- Mounts a small ultrasonic sensor on a round horizontal boom, so that it looks sideways at a bookshelf.
- Datum: the boom's axis is y = 0, z = 0; the sensor looks along +y.
- Boom: aluminium tube, 9.525 across. The clip slides on from one end and must stay where it is set, without turning.
- Sensor: a board 22 along the boom and 20 high, centred at z 1, with a flat back for glue. It weighs 5 g.
- Its fixing is to be reached from above.
- The next clip is 88 mm along the boom.
- Indoor, slow movement; 40 a year.

A 5 g sensor asks for hardly any strength, only a flat face and a firm hold on the tube. A small printed PETG block gives both. It is 22 long and 20 high, the same as the sensor's back. Its long edges are rounded by 2 mm, so the board is glued down over its full length and the middle 16 mm of its height, which is plenty for 5 g.

The bore is 9.7 mm, which lets the block slide along the boom with under 0.2 mm of play. The block is printed standing on its end. The bore is then vertical, comes out round and needs no support.

An M4 set screw from above grips the tube. Threads cut in printed plastic wear out when it is reset, so a 5 mm hole takes a melted-in M4 insert. The top stands 11 mm above the axis, just enough for a 6 mm insert over the bore. The other walls are 3 to 4 mm. Only the set screw's friction keeps the clip from turning, which is enough for so light a sensor.

CAD program (OpenSCAD, mm):

```openscad
// Sensor clip.

$fn = 96;

BOOM_HOLE = 9.7;
eps = 0.01;

module oblong(u, v, radius) {
    translate([u[0], v[0]])
        offset(r = radius) offset(delta = -radius)
            square([u[1] - u[0], v[1] - v[0]]);
}

CLIP = [22, 9, 11];  // width along the boom, and how far it stands out to the sensor and above

width = CLIP[0];
face = CLIP[1];
top = CLIP[2];

difference() {
    rotate([90, 0, 90])
        linear_extrude(width, center = true)
            oblong([-8, face], [-9, top], 2);

    rotate([0, 90, 0])
        cylinder(d = BOOM_HOLE, h = width + 2 * eps, center = true);

    cylinder(d = 5, h = top + eps);  // for an M4 insert
}
```
